- Holds the mast of a drone's satellite receiver and compass upright on the hub. The compass must keep its heading through rough transport.
- Datum: upper face of the hub's top plate, z = 0; mm.
- Below: the plate is 1.5 thick with an 8.4 hole. Under it a block has an 8 mm bore down to z -11. An M3 screw enters the block from the rear at z -6.5, square to the bore.
- Above: a carbon tube, 8 x 6, whose end stands at z 4. It has a 2 mm cross hole 8 above its end, square to the M3 screw. A canopy covers the foot, with a slot 12 wide for the tube; it comes off without tools. The receiver's lead runs down the tube to a plug under the canopy.
- Load: a 20 g receiver 124 above the plate, doubled in landings.
- Nothing magnetic.
- The mast should come off with one screw.
- 50 a year.

Heading depends on two joints here that must not turn: tube to foot, and foot to hub. The foot is turned from 6061, which is not magnetic and keeps bore and stud in line.

The stud is 7.95 mm across and 11 mm long, so it slides into the block's bore. A threaded M3 cross hole at z = -6.5 takes the block's screw, which sets the angle and holds the foot down. The foot is wider than the canopy's slot, so the canopy comes off first and the lead is unplugged; then taking out that one screw frees the mast.

The tube stands 16 mm deep in an 8.15 mm bore, with room for adhesive. A 2 mm pin hole at z = 12 passes through foot and tube, so the heading does not rely on the bond.

The body is 13 mm across. Its shoulder rests on the plate and keeps the mast upright. The receiver's load is only 0.02 kg x 2 x 9.81 x 0.124 m = 0.05 N m, so handling and fit decide these sizes, not strength.

CAD program (CadQuery, mm):

```python
"""Mast foot. Its stud stands in the block, where one cross screw clocks and holds it."""

import cadquery as cq

MAST_D = 8
M3 = 3
LEAD_IN = 0.3
GAP = 36
TOP_T = 1.5
DECK = GAP / 2 + TOP_T
BORE_PLAY = 0.15
RUN_PLAY = 0.05
FOOT_D, FOOT_H, FOOT_FLOOR, FOOT_STUD_D, FOOT_STUD, FOOT_SCREW_Z = 13, 20, 4, 8, 11, 13
MAST_PIN_D = 2
MAST_PIN_IN = 8


def half_section(*corners):
    """The section of a round piece, from (diameter, height) corners."""
    return cq.Workplane("XZ").polyline([(d / 2, z) for d, z in corners]).close()


bore, stud, c = MAST_D + BORE_PLAY, FOOT_STUD_D - RUN_PLAY, LEAD_IN
foot = half_section(
    (0, -FOOT_STUD), (stud - 2 * c, -FOOT_STUD), (stud, c - FOOT_STUD), (stud, 0), (FOOT_D, 0), (FOOT_D, FOOT_H - c), (FOOT_D - 2 * c, FOOT_H),
    (bore + 2 * c, FOOT_H), (bore, FOOT_H - c), (bore, FOOT_FLOOR), (0, FOOT_FLOOR),
).revolve(360, (0, 0, 0), (0, 1, 0))

screw = cq.Workplane("XZ", origin=(0, 0, FOOT_SCREW_Z - DECK)).circle(M3 / 2).extrude(FOOT_STUD_D, both=True)
mast_pin = cq.Workplane("YZ", origin=(0, 0, FOOT_FLOOR + MAST_PIN_IN)).circle(MAST_PIN_D / 2).extrude(FOOT_D, both=True)

result = foot.cut(screw).cut(mast_pin)
```
